A robot's rear castors hang under two steel wings, 4 mm thick, that would flex upward whenever a wheel meets a sill. Each wing is to be propped against the aluminium deck, also 4 mm thick, which lies parallel to it with 60 mm between the faces.

The prop stands over one of the castor's own screw holes. An M5 × 16 screw comes from below through the castor's 2.5 mm plate and the wing, and another from above through the deck. The holes are 5.5 mm, in line. Allow for 300 N along the prop. It is needed twice per robot, 6,000 a year, indoors.

A plain round post, threaded at both ends, does the whole job: it props the wing, and it replaces the nut of the castor's screw.

I turn it from 16 mm aluminium bar, 60 mm long. After the 0.5 mm chamfers, each end bears on a ring from 15 down to the 5.5 mm hole, about 153 mm². At 300 N that is 2 MPa, so neither the wing nor the softer deck is marked. A post under four diameters long won't buckle.

The lower screw reaches 16 − 6.5 = 9.5 mm into the post and the upper one 12 mm. Both threads are 14 mm deep, so neither screw bottoms before it clamps. Both ends are alike, so the post can't be fitted upside down.

The model, in CadQuery:

```python
"""Castor strut."""

import cadquery as cq

DECK_Z = 160
CASTOR_H = 96
BRIDGE_T = 4
BRIDGE_TOP = CASTOR_H + BRIDGE_T
POST_D = 16

PITCH = {2: 0.4, 3: 0.5, 4: 0.7, 5: 0.8, 6: 1, 8: 1.25}  # metric coarse


def bore(d, depth):
    """The room that a blind tapped hole takes, from its mouth at the origin up along z."""
    core, drilled = (d - PITCH[d]) / 2, depth + 3
    return (
        cq.Workplane("XZ")
        .polyline([(0, 0), (d / 2, 0), (d / 2, depth), (core, depth), (core, drilled), (0, drilled + 0.6 * core)])
        .close()
        .revolve(360, (0, 0, 0), (0, 1, 0))
    )


def post(d, length, foot, top):
    """A round spacer, tapped at both ends: each has its thread and depth."""
    return (
        cq.Workplane("XY")
        .circle(d / 2)
        .extrude(length)
        .edges("%CIRCLE")
        .chamfer(0.5)
        .cut(bore(*foot))
        .cut(bore(*top).mirror("XY").translate((0, 0, length)))
    )


CASTOR_STRUT = (POST_D, DECK_Z - BRIDGE_TOP, (5, 14), (5, 14))

result = post(*CASTOR_STRUT)
```
